Four flat arms meet at the middle of a quadcopter frame, clamped between two plates. Please design the piece between their roots that keeps them in line when one is knocked.

From the frame's centre, the arms point along the diagonals. Each root is 14 mm wide, ends 14 mm from the centre with 2.5 mm corner radii, and stays that width out to 37 mm. The arms are 10 mm thick, and so is the gap between the plates. Each arm also has M4 screws in 4.2 mm holes, which should not bear first. An arm must still slide straight out.

Two M4 screws pass through your piece at (±26, 0). On the lower plate, 7 mm nut flanges stand at (0, ±31), (15.25, 31) and (−15.25, −31). A knock puts roughly 900 N sideways on one root. We build 400 frames a year.

The arms' screws have 0.1 mm of play to each side, so this piece must touch the roots sooner. I make it a cross with four open sockets, each 14.1 mm wide with its floor 13.95 mm from the centre. That is 0.05 mm of play at flanks and floor.

It is routed from 10 mm carbon-epoxy plate, beside the arms of the same frame and from the same sheet. They then match in thickness within 0.05 mm, and the plates grip both. The sockets' inside corners have a 2.5 mm radius, which a cutter leaves easily and which suits the roots.

The cross is 64 mm long, to carry the two 4.2 mm screw holes with nearly 4 mm of laminate beyond them. It is 48 mm the other way, which stops 3.5 mm short of the nut flanges. The upper outline has a 0.4 mm chamfer, and there is a 5 mm hole in the middle.

CAD program (CadQuery, mm):

```python
"""Centre key."""

import math
import cadquery as cq

ARM_T = 10
M4_HOLE = 4.2
ARM_EDGE = 0.4
ROOT_R = 14
ROOT_W = 14
KEY_PLAY = 0.05  # at a socket's flanks and floor: half of a clamp screw's play, so the key locates the arm and bears first
KEY_HALF_L, KEY_HALF_W, KEY_WING, KEY_END, KEY_CORNER_R = 32, 24, 15, 9, 2.5
KEY_SCREW_X = 26
CENTRE_HOLE = 5


def both_sides(*points):
    return [(side * x, y) for x, y in points for side in (1, -1)]


KEY_SCREWS = both_sides((KEY_SCREW_X, 0))


def across(half):
    """Corners of the +x half, and their images in x."""
    return half + [(-x, y) for x, y in reversed(half)]


def along(half):
    """Corners of the +y half, and their images in y."""
    return half + [(x, -y) for x, y in reversed(half)]


side = (ROOT_W / 2 + KEY_PLAY) * math.sqrt(2)  # where a socket's flank crosses the centre lines
floor = (ROOT_R - KEY_PLAY) * math.sqrt(2)
quarter = [(KEY_HALF_L, KEY_END), (KEY_WING + side, KEY_WING), ((floor + side) / 2, (floor - side) / 2),
           ((floor - side) / 2, (floor + side) / 2), (KEY_HALF_W - side, KEY_HALF_W)]
corners = along(across(quarter))
outline = cq.Sketch().polygon(corners + corners[:1]).vertices().fillet(KEY_CORNER_R)

key = (
    cq.Workplane("XY")
    .placeSketch(outline)
    .extrude(ARM_T)
    .faces(">Z")
    .edges()
    .chamfer(ARM_EDGE)
    .faces(">Z")
    .workplane()
    .hole(CENTRE_HOLE)
    .pushPoints(KEY_SCREWS)
    .hole(M4_HOLE)
)

result = key
```
